An exoskeleton's left leg is swung sideways by a crank on a 25 mm shaft, which drives it through two opposite keys, 8 × 7 × 36 mm. An actuator rod, 16 mm thick with a 12 mm wide eye, pushes with up to 3.1 kN on an 8 mm pin, 66 mm inward from the shaft's axis and 5° below level. A fixed 16 mm post stands 44.5 mm from the axis, 31 mm inward and 32 mm up. The crank must meet it when its arm has risen 17° and when it has sunk 27°, with up to 150 Nm. Spacers of 32 mm outside diameter bear on both ends of the hub, and a magnet ring with a 33 mm bore is glued round one of them. It all lies between plates 56 mm apart. One is needed a year.

The rod's 3.1 kN at 66 mm make about 205 Nm, more than the stops' 150 Nm, so each key takes 102.3 / 0.0125 = 8.2 kN. On 28 × 3 mm of flank that is about 97 MPa, which 7075 carries, so I mill the crank from plate.

The hub is 36 mm long, as the keys are, and 42 mm across at its ends, which leaves a 4.5 mm wide seat for the magnet ring outside its bore. The arm is 32 mm thick, so the hub stands 2 mm proud on both sides. It tapers from 46 mm to 21 mm round the pin. A 20 mm slot forks its end and clears the whole 16 mm rod, not only the eye.

The arm's upper flank is one stop and a horn on the hub the other. The flank meets the post on a lever of only 32 mm, so it takes 4.7 kN; the horn's lever is 44 mm. A rounded throat joins them.

A 17 mm hole lightens the arm where the stress beside it is only about 20 MPa.

The part in build123d (millimetres):

```python
"""Crank. About the abduction axis, with the actuator's pin on -x. Its flank and its horn meet a frame post just past the ends of the range."""

import math
from build123d import *

RANGES = {"abduction": (-15, 25), "transfer": (0, 60), "hip": (-26, 110), "knee": (-2, 112), "ankle": (-25, 15)}
OVERRUN = 2  # from the ends of the ankle's and the abduction's range to their stops
SLIP = 0.04
DRILL_POINT = 140


def polar(radius, angle):
    return radius * math.cos(math.radians(angle)), radius * math.sin(math.radians(angle))


def stops_of(joint):
    return RANGES[joint][0] - OVERRUN, RANGES[joint][1] + OVERRUN


PIN_D = 8
CRANK = 66
CRANK_RISE = -5
CRANK_HUB, CRANK_END, CRANK_HORN, CRANK_WINDOW_AT, CRANK_WINDOW, STOP_POST_R, POST_D = 46, 21, (49, 12), 30, 17, 44.5, 16
PIVOT_D = 25
AXES = {"x": Vector(1, 0, 0), "y": Vector(0, 1, 0), "z": Vector(0, 0, 1)}


def plane_at(axis, at):
    """Sketches lie as (y, z) on x, as (x, z) on y and as (x, y) on z."""
    return {"x": Plane.YZ.offset(at), "y": Plane.XZ.offset(-at), "z": Plane.XY.offset(at)}[axis]


def outline(corners, radius=0):
    """A polygon; a third number rounds that corner."""
    points, edges, ends = [Vector(c[0], c[1]) for c in corners], [], []
    for k, corner in enumerate(corners):
        r, p = corner[2] if len(corner) > 2 else radius, points[k]
        a, b = (points[k - 1] - p).normalized(), (points[(k + 1) % len(points)] - p).normalized()
        half = math.acos(max(-1, min(1, a.dot(b)))) / 2
        ends.append((p + a * (r / math.tan(half)), p + b * (r / math.tan(half))))
        if r:
            edges.append(Edge.make_three_point_arc(ends[-1][0], p + (a + b).normalized() * (r / math.sin(half) - r), ends[-1][1]))
    edges += [Edge.make_line(ends[k - 1][1], ends[k][0]) for k in range(len(ends)) if (ends[k - 1][1] - ends[k][0]).length > 1e-6]
    face = Face(Wire(edges))
    return Sketch([face if face.normal_at().Z > 0 else -face])


def box(x0, x1, y0, y1, radius=0):
    return outline([(x0, y0), (x1, y0), (x1, y1), (x0, y1)], radius)


def discs(d, points=((0, 0),)):
    with BuildSketch() as sketch:
        with Locations(*points):
            Circle(d / 2)
    return sketch.sketch


def link(a, d_a, b, d_b):
    """Two discs and what lies between their tangents."""
    way = Vector(b) - Vector(a)
    angle, spread = math.degrees(math.atan2(way.Y, way.X)), math.degrees(math.acos((d_a - d_b) / 2 / way.length))
    on = lambda centre, d, turn: Vector(centre) + Vector(polar(d / 2, angle + turn))
    ends = [[on(a, d_a, turn) for turn in (spread, 180, -spread)], [on(b, d_b, turn) for turn in (-spread, 0, spread)]]
    return Sketch([Face(Wire([*(Edge.make_three_point_arc(*e) for e in ends), Edge.make_line(ends[0][2], ends[1][0]), Edge.make_line(ends[1][2], ends[0][0])]))])


def pad(sketch, start, end, axis="z", mode=Mode.ADD):
    extrude(plane_at(axis, min(start, end)) * sketch, abs(end - start), dir=AXES[axis], mode=mode)


def pocket(sketch, start, end, axis="z"):
    pad(sketch, start, end, axis, Mode.SUBTRACT)


def mouths(points, at, face):
    """Places on a face such as "+z", with their own z pointing out of it."""
    way = AXES[face[1]] * (1 if face[0] == "+" else -1)
    return [Plane(plane_at(face[1], at).from_local_coords(p), x_dir=AXES["y" if face[1] == "x" else "x"], z_dir=way).location for p in points]


def bored(profile, places, point=False):
    """Holes of (diameter, depth) steps from their mouths; point: they end in the drill's point."""
    d, depth = profile[-1]
    tip = depth + point * d / 2 / math.tan(math.radians(DRILL_POINT / 2))
    section = Plane.XZ * outline([(0, 0), *[(d / 2, -z) for d, z in profile], (0, -tip)])
    cutter = Solid.revolve(section.face(), 360, Axis.Z)
    add([place * cutter for place in places], mode=Mode.SUBTRACT)


def drilled(d, depth, places, point=False):
    bored([(d, 0), (d, depth)], places, point)


CRANK_FLANK = 180 - CRANK_RISE - math.degrees(math.acos((CRANK_HUB - CRANK_END) / 2 / CRANK))  # the way its upper flank faces
STOP_POST_ANGLE = CRANK_FLANK + stops_of("abduction")[0] + math.degrees(math.acos((CRANK_HUB + POST_D) / 2 / STOP_POST_R))
CRANK_HALF, CRANK_CHEEK, FORK_GAP, CRANK_PIN = 18, 16, 20, polar(CRANK, 180 - CRANK_RISE)

(reach, tip), facing_post = CRANK_HORN, STOP_POST_ANGLE - math.degrees(math.asin(POST_D / 2 / STOP_POST_R)) - stops_of("abduction")[1]
horn = Rot(0, 0, facing_post) * (link((0, 0), CRANK_HUB, (reach - tip, 0), 2 * tip) & box(-CRANK_HUB, reach + 1, -CRANK_HUB, 0))
on_flank = lambda angle: polar(CRANK_HUB / 2 / math.cos(math.radians(angle - CRANK_FLANK)), angle)
throat = outline([(0, 0), polar(reach - tip, facing_post - 5), polar(reach - tip, facing_post), (*on_flank(facing_post), 8.5), on_flank(STOP_POST_ANGLE)])
with BuildPart() as part:
    pad(link((0, 0), CRANK_HUB, CRANK_PIN, CRANK_END) + horn + throat, -CRANK_CHEEK, CRANK_CHEEK)
    pad(discs(42), -CRANK_HALF, CRANK_HALF)
    pocket(box(-CRANK - 20, -CRANK + 24, -FORK_GAP / 2, FORK_GAP / 2, 5.5), -30, 30, "y")
    pocket(discs(PIVOT_D + SLIP) + box(-4, 4, -PIVOT_D / 2 - 3.3, PIVOT_D / 2 + 3.3), -CRANK_HALF, CRANK_HALF)
    drilled(PIN_D, 2 * CRANK_CHEEK, mouths([CRANK_PIN], CRANK_CHEEK, "+z"))
    drilled(CRANK_WINDOW, 2 * CRANK_CHEEK, mouths([polar(CRANK_WINDOW_AT, 180 - CRANK_RISE)], CRANK_CHEEK, "+z"))  # lightens it

result = part.part
```
